- One of a pair that hangs the pivot of a lifting boom below a machine's chassis.
- Datum: the pivot axis on the machine's centre plane; x rearward, y outward, z up.
- Above: the flat underside of a 38 mm square steel rail at z = 243, from y = 218 to 256.
- Inboard: the boom's flanged hub ends at y = 222 and turns on a 20 mm pin. The pin does not need to turn in this part.
- Behind: an axle plate starts at x = 85.
- Worst load: the boom actuator stalls against a stuck head and pushes the pin 6 kN along x, shared by the pair.
- Splashed with wet concrete and washed daily.
- Yearly need: 400.

The load lies in the plane of the part, so a flat plate on edge is enough: S235, 9.53 mm thick, laser-cut and welded under the rail.

The plate is 70 mm wide round the pin and grows to 110 mm at the rail, where bending is greatest. There 3 kN × 243 mm = 730 N m on a section modulus of 9.53 × 110² / 6 = 19,200 mm³, which gives 38 MPa. The wider side faces rearward and stops at x = 75, 10 mm short of the axle plate.

The 20.3 mm hole is plain, because the turning happens in the boom's hub. Bearing pressure is 3,000 / (20 × 9.53) = 16 MPa.

The part in CadQuery (millimetres):

```python
"""Boom leg.

The origin lies on the pivot axis in the middle of the plate's thickness, which stands at y = 227.2 from the machine's centre plane.
"""

import math
import cadquery as cq

T19 = 1.9
T95 = 9.53
SKIRT_Z = 455
RIVET_NUT_HEAD = (13, 1.5)
RAIL_Z = SKIRT_Z + T19 + RIVET_NUT_HEAD[1]
BOOM_PIVOT = (-200, 215)
LEG_X0, LEG_X1, LEG_R = -235, -125, 35
PIN_D = 20


def side(datum, y=0):
    """The side view as a workplane, for a piece whose origin lies at datum."""
    return cq.Workplane("XZ", origin=(-datum[0], y, -datum[1]))


# the sloping edge runs from the corner at LEG_X1 tangent to the round end
px, pz = BOOM_PIVOT
dx, dz = LEG_X1 - px, RAIL_Z - 100 - pz
angle = math.atan2(dz, dx) - math.acos(LEG_R / math.hypot(dx, dz))
tangent_point = (px + LEG_R * math.cos(angle), pz + LEG_R * math.sin(angle))

result = (
    side(BOOM_PIVOT)
    .moveTo(LEG_X0, pz)
    .threePointArc((px, pz - LEG_R), tangent_point)
    .lineTo(LEG_X1, RAIL_Z - 100)
    .lineTo(LEG_X1, RAIL_Z)
    .lineTo(LEG_X0, RAIL_Z)
    .close()
    .moveTo(px, pz)
    .circle((PIN_D + 0.3) / 2)
    .extrude(T95 / 2, both=True)
)
```
